A spraying drone's tank stands on four supports, one at each landing leg. The leg is a 20 mm aluminium tube that leans 5.6° from vertical, foot outward, and mustn't be drilled here, because landing bends it most at this height. An opposing clamp half presses from the outside with two M4 screws, 13.5 mm either side of the leg's axis, which they pass 6 mm below the level of the tank's face. The tank offers a level face with an upright M6 thread 33 mm inboard of that axis, in a pocket 34 mm wide whose back wall is 18 mm beyond the thread. The pocket opens in the tank's side, 21 mm outboard of the thread. In an uneven 3 g landing one support may take 370 N downward, while the leg pulls outward on it with about 280 N. Spray and fertiliser reach it. Annual need: 1,600.

The undrilled leg calls for a clamp, so this part is half of one, with an arm that reaches under the tank. Everything except the holes fits one constant section, which makes it an extrusion in 6061-T6.

The section runs along the leaning leg. Sawing both ends level, 23 mm apart, gives the tank a flat seat without milling. The clamp side is 35 mm wide, with two tapped M4 holes, and stops 0.5 mm short of the leg's centre so that the screws can close it.

The arm narrows to 14 mm inside the tank's pocket and takes the M6 bolt in a 6.6 mm hole. Even if the narrow 14 x 23 mm section ran right up to the leg's face, 370 N x 23 mm would give only 7 MPa there, and the outward pull adds less than 4 MPa. The height serves the clamp's grip more than strength.

CAD program (CadQuery, mm):

```python
"""Tank bracket. Half of a clamp on the leg, whose axis is z; both ends are sawn level."""

import math
import cadquery as cq

CLAMP_GAP = 0.5
LEG_D = 20
LEG_WAIST = (151, 430)
LEG_KNEE = (176, 174)
BRACE_Z = 203
SADDLE_SCREW_Y = 13.5
BRACKET_W, BRACKET_H, BRACKET_EAR, BRACKET_REACH, TANK_BOLT_X = 35, 23, 11, 44, 140
LEDGE_Z = 210
INSERT_FLANGE = 1
CLEAR = {3: 3.4, 4: 4.5, 5: 5.5, 6: 6.6}


def tan(degrees):
    return math.tan(math.radians(degrees))


THIGH_LEAN = math.degrees(math.atan2(LEG_KNEE[0] - LEG_WAIST[0], LEG_WAIST[1] - LEG_KNEE[1]))
BRACE_PLACE = cq.Location((LEG_KNEE[0] - (BRACE_Z - LEG_KNEE[1]) * tan(THIGH_LEAN), 0, BRACE_Z), (0, -THIGH_LEAN, 0))
BRACKET_TOP = cq.Plane(BRACE_PLACE.inverse * cq.Location((TANK_BOLT_X, 0, LEDGE_Z - INSERT_FLANGE)))

half = [(-CLAMP_GAP, BRACKET_W / 2), (-BRACKET_EAR, BRACKET_W / 2), (-BRACKET_EAR, 9.5), (-22, 7), (-BRACKET_REACH, 7)]

level_slab = cq.Workplane(BRACKET_TOP).rect(4 * BRACKET_REACH, 4 * BRACKET_REACH).extrude(-BRACKET_H)
leg = cq.Workplane("XY").circle(LEG_D / 2).extrude(40, both=True)
saddle_screws = (
    cq.Workplane("YZ")
    .pushPoints([(-SADDLE_SCREW_Y, 0), (SADDLE_SCREW_Y, 0)])
    .circle(4 / 2)
    .extrude(-BRACKET_EAR)
)
tank_bolt = cq.Workplane(BRACKET_TOP).circle(CLEAR[6] / 2).extrude(2 * BRACKET_H, both=True)

bracket = (
    cq.Workplane("XY")
    .polyline(half + [(x, -y) for x, y in half[::-1]])
    .close()
    .extrude(30, both=True)
    .edges("|Z")
    .filter(lambda e: e.Center().x > -BRACKET_EAR - 1)
    .fillet(1)
    .edges("|Z")
    .filter(lambda e: e.Center().x < -20)
    .fillet(5)
    .cut(leg)
    .intersect(level_slab)
    .cut(saddle_screws)
    .cut(tank_bolt)
)

result = bracket
```
